- Closes the rear of a 40 mm square motor over its encoder and carries the encoder cable's outlet.
- Datum: centre of the open end; x across, y up, distances back.
- Inside: a round land of 35.1, reaching 4.1 back, centres the cover. It has lugs of radius 2.5 at (11.4, 15.2) and (-11.4, -15.2), with screw heads on them up to 6 back. The encoder is 31.75 across and ends at 22.9.
- M2.5 pan screws from behind at (17.2, 11.7) and (-17.2, -11.7). They squeeze a gasket of 0.5 to 0.4 between the open end and the motor's rear face.
- Outlet plate 15 x 21, tilted 20° toward the shaft end, centred at x 3, y 22.8, 16.5 back. M2 threads 5 up-slope at x -5 and 5 down-slope at x 11. A plug of 8 x 3.8 passes beneath it. Round the cable, a grommet 11 along the slope and 14 across seals under the plate, and a ferrule 7 in diameter, square to the plate, sits 0.5 to 2.5 below it.
- A hex key and 7 mm heads pass along the corners at 135° and 315°, 23 from the axis.
- Length up to 30; IP40; 10,000 yearly.

Ramp, pockets and thin walls in one piece call for a die casting, in A380. A core with 2° of draft forms the inside, and the outside has 0.6°. The length is 26.6 mm with a 1.6 mm end wall, which leaves 2.1 mm behind the encoder.

The 35.6 mm mouth fits over the land. At the two grooved corners 1.4 mm of wall is left there. Two lobes of radius 3.2 clear the lugs and their screws. They stop 10.5 mm in, because deeper ones would break into the lower outlet thread.

A ramp rising 6.5 mm above the body carries the outlet. It thickens the metal enough for M2 holes 5.4 mm deep to end blind. The port under the outlet, about 11.2 x 8.1 mm at its mouth, is drafted for a slide and lets the plug through. The cable's ferrule, tilted with the plate, clears the port's rear wall by 0.2 mm. A port 0.4 mm narrower along the motor would leave only 0.01 mm there, which paint and casting scatter would use up. The grommet still overlaps the port's rear edge by 0.7 mm. Pockets 3 mm deep sink the M2.5 heads and open to the side.

The model, in FreeCAD:

```python
"""Encoder cover. Origin: the middle of the open end; Z points to the shaft end, so the cover lies at negative z."""

import math
import FreeCAD as App
import Part
from FreeCAD import Vector

FRAME = 40
HALF = FRAME / 2
CORNER_CHAMFER = 1
GROOVE_WALL = 12.5  # two corners are grooved for the heads of the M4 mounting screws, ISO 4762
GROOVE_ROOT = 14.7
GROOVE_CHAMFER = 0.6
EDGE_R = 0.4
FLANGE_T = 6
HOUSING_L = 58
HOUSING_END_Z = -FLANGE_T - HOUSING_L
BLIND_TAP, BLIND_DRILL = 4.2, 5.4  # depths of the blind M2 holes
REAR_T = 5
REAR_Z = HOUSING_END_Z - REAR_T
CLAMP_CIRCLE = 38
CLAMP_ANGLE = 53
LOBE_BLEND = 1.5
BODY_L = 96
GASKET_FITTED = 0.4
COVER_Z = REAR_Z - GASKET_FITTED
COVER_L = BODY_L + COVER_Z
COVER_WALL, COVER_BORE = 1.6, 35.6
COVER_LOBE_R, COVER_LOBE_DEPTH = 3.2, 10.5  # ends short of the outlet screw, whose hole stays blind
COVER_DRAFT, CORE_DRAFT, SLIDE_DRAFT = 0.6, 2, 3.5
COVER_SCREWS = [(17.2, 11.7), (-17.2, -11.7)]
COVER_HOLE, COVER_POCKET_W, COVER_POCKET_DEPTH = 3, 5.8, 3
RAMP_X, RAMP_W, RAMP_H, RAMP_ANGLE, RAMP_EDGE_R = 3, 25.5, 6.5, 20, 0.5
PORT_W, PORT_L, PORT_BACK = 8.3, 11.4, 0.4  # wide enough for the cable's ferrule, which is tilted in it
OUTLET_ALONG = 10.7  # from the top of the ramp
OUTLET_SCREWS = [(-5, -8), (5, 8)]
M2_TAP_DRILL = 1.6


def polar(radius, angle, z=0):
    return Vector(radius * math.cos(math.radians(angle)), radius * math.sin(math.radians(angle)), z)


def draft_inset(depth, draft):
    return depth * math.tan(math.radians(draft))


def arc(start, middle, end):
    return Part.Arc(start, middle, end).toShape()


def line(start, end):
    return Part.LineSegment(start, end).toShape()


TILT = App.Rotation(Vector(1, 0, 0), RAMP_ANGLE)
DOWN_RAMP = TILT.multVec(Vector(0, 0, 1))
RAMP_NORMAL = TILT.multVec(Vector(0, 1, 0))
# x runs down the ramp, y across it and z out of it
RAMP = App.Placement(
    Vector(RAMP_X, HALF + RAMP_H, -COVER_L) + DOWN_RAMP * OUTLET_ALONG,
    App.Rotation(DOWN_RAMP, Vector(1, 0, 0), RAMP_NORMAL, "ZXY"),
)


def frame_corners():
    """Corners of the motor's section, anticlockwise."""
    near = HALF - CORNER_CHAMFER
    half = [(HALF, near), (near, HALF)]
    side = [(GROOVE_CHAMFER - GROOVE_WALL, HALF), (-GROOVE_WALL, HALF - GROOVE_CHAMFER), (-GROOVE_WALL, GROOVE_ROOT)]
    half += side + [(-y, -x) for x, y in reversed(side)]
    return half + [(-x, -y) for x, y in half]


def frame_outline(inset, z):
    """The motor's section with rounded corners, moved inwards by inset."""
    corners = [Vector(x, y, z) for x, y in frame_corners()]
    arcs = []
    for i, corner in enumerate(corners):
        d1 = (corner - corners[i - 1]).normalize()
        d2 = (corners[(i + 1) % len(corners)] - corner).normalize()
        n1, n2 = Vector(d1.y, -d1.x, 0), Vector(d2.y, -d2.x, 0)
        middle = (n1 + n2).normalize()
        turn = 1 if d1.cross(d2).z > 0 else -1  # -1 at the root of a groove
        center = corner - middle * (turn * EDGE_R / n1.dot(middle))
        reach = turn * EDGE_R - inset
        arcs.append([center + n * reach for n in (n1, middle, n2)])
    edges = []
    for i, points in enumerate(arcs):
        edges.append(arc(*points))
        edges.append(line(points[2], arcs[(i + 1) % len(arcs)][0]))
    return Part.Wire(edges)


def lobed_outline(diameter, lobe_r, inset, z):
    """A circle with a lobe at each encoder clamp, moved inwards by inset."""
    clamp_r = CLAMP_CIRCLE / 2
    neck_r = diameter / 2 + LOBE_BLEND
    swing = math.degrees(math.acos((clamp_r**2 + neck_r**2 - (lobe_r + LOBE_BLEND) ** 2) / (2 * clamp_r * neck_r)))
    main_r, lobe_r, blend_r = diameter / 2 - inset, lobe_r - inset, LOBE_BLEND + inset
    edges = []
    for angle in (CLAMP_ANGLE, CLAMP_ANGLE + 180):
        lobe = polar(clamp_r, angle, z)
        neck1, neck2 = polar(neck_r, angle - swing, z), polar(neck_r, angle + swing, z)
        start, end = polar(main_r, angle - swing, z), polar(main_r, angle + swing, z)
        p1 = lobe + (neck1 - lobe).normalize() * lobe_r
        p2 = lobe + (neck2 - lobe).normalize() * lobe_r
        edges += [
            arc(start, neck1 + (start + p1 - neck1 * 2).normalize() * blend_r, p1),
            arc(p1, lobe + polar(lobe_r, angle), p2),
            arc(p2, neck2 + (end + p2 - neck2 * 2).normalize() * blend_r, end),
            arc(end, polar(main_r, angle + 90, z), polar(main_r, angle + 180 - swing, z)),
        ]
    return Part.Wire(edges)


def drafted_slot(length, width, depth, draft):
    """A slot along x, from z = 0 up, narrowing upwards."""
    s = (length - width) / 2
    wires = []
    for z in (0, depth):
        r = width / 2 - draft_inset(z, draft)
        a, b, c, d = Vector(s, -r, z), Vector(s, r, z), Vector(-s, r, z), Vector(-s, -r, z)
        wires.append(Part.Wire([
            arc(a, Vector(s + r, 0, z), b),
            line(b, c),
            arc(c, Vector(-s - r, 0, z), d),
            line(d, a),
        ]))
    return Part.makeLoft(wires, True, True)


def blind_thread(d, tap_drill, tapped, drilled):
    """A tapped blind hole from z = 0 down, to be subtracted."""
    down = Vector(0, 0, -1)
    thread = Part.makeCylinder(d / 2, tapped, Vector(0, 0, 0), down)
    drill = Part.makeCylinder(tap_drill / 2, drilled, Vector(0, 0, 0), down)
    return thread.fuse(drill).removeSplitter()


def cover_ramp():
    foot = HALF - 1
    height = RAMP_H + 2
    top = RAMP_W / 2 - draft_inset(height, SLIDE_DRAFT / 2)
    section = Part.makePolygon([
        Vector(RAMP_X - RAMP_W / 2, foot, 0),
        Vector(RAMP_X + RAMP_W / 2, foot, 0),
        Vector(RAMP_X + top, foot + height, 0),
        Vector(RAMP_X - top, foot + height, 0),
        Vector(RAMP_X - RAMP_W / 2, foot, 0),
    ])
    ramp = Part.Face(section).extrude(Vector(0, 0, -COVER_L))
    above = Part.makeBox(100, 100, 100, Vector(-50, -50, 0)).transformed(RAMP.toMatrix())
    ramp = ramp.cut(above)
    sides = [
        e for e in ramp.Edges
        if abs((e.CenterOfMass - RAMP.Base).dot(RAMP_NORMAL)) < 1e-4 and abs(e.CenterOfMass.x - RAMP_X) > 1
    ]
    return ramp.makeFillet(RAMP_EDGE_R, sides)


def cover_outside():
    """The cover's outer body: shell, ramp and screw pockets."""
    shell = Part.makeLoft(
        [frame_outline(0, 0), frame_outline(draft_inset(COVER_L, COVER_DRAFT), -COVER_L)], True, True
    )
    body = shell.fuse(cover_ramp()).removeSplitter()
    length = 2 * (HALF - COVER_SCREWS[0][0]) + COVER_POCKET_W
    pocket = drafted_slot(length, COVER_POCKET_W, COVER_POCKET_DEPTH, SLIDE_DRAFT)
    for x, y in COVER_SCREWS:
        body = body.cut(pocket.translated(Vector(math.copysign(HALF, x), y, -COVER_L)))
    return body


def cover_room():
    lobed = Part.makeLoft(
        [
            lobed_outline(COVER_BORE, COVER_LOBE_R, 0, 0),
            lobed_outline(COVER_BORE, COVER_LOBE_R, draft_inset(COVER_LOBE_DEPTH, CORE_DRAFT), -COVER_LOBE_DEPTH),
        ],
        True,
        True,
    )
    depth = COVER_L - COVER_WALL
    r = COVER_BORE / 2 - 0.1
    core = Part.makeCone(r - draft_inset(depth, CORE_DRAFT), r, depth, Vector(0, 0, -depth))
    core = core.makeFillet(1, [e for e in core.Edges if e.BoundBox.ZMax < -depth + 0.01])
    return lobed.fuse(core).removeSplitter()


def cover_port():
    port = drafted_slot(PORT_L, PORT_W, 2 * RAMP_H, SLIDE_DRAFT)
    place = App.Placement(
        Vector(RAMP_X, RAMP.Base.y + 2, RAMP.Base.z - PORT_BACK), App.Rotation(Vector(1, 0, 0), 90)
    )
    return port.transformed(place.toMatrix())


cover = cover_outside().cut(cover_room()).cut(cover_port())
for x, y in COVER_SCREWS:
    cover = cover.cut(Part.makeCylinder(COVER_HOLE / 2, COVER_L + 2, Vector(x, y, -COVER_L - 1)))
for x, y in OUTLET_SCREWS:
    spot = RAMP * App.Placement(Vector(x, y, 0), App.Rotation())
    cover = cover.cut(blind_thread(2, M2_TAP_DRILL, BLIND_TAP, BLIND_DRILL).transformed(spot.toMatrix()))

result = cover.removeSplitter()
Part.show(result)
```
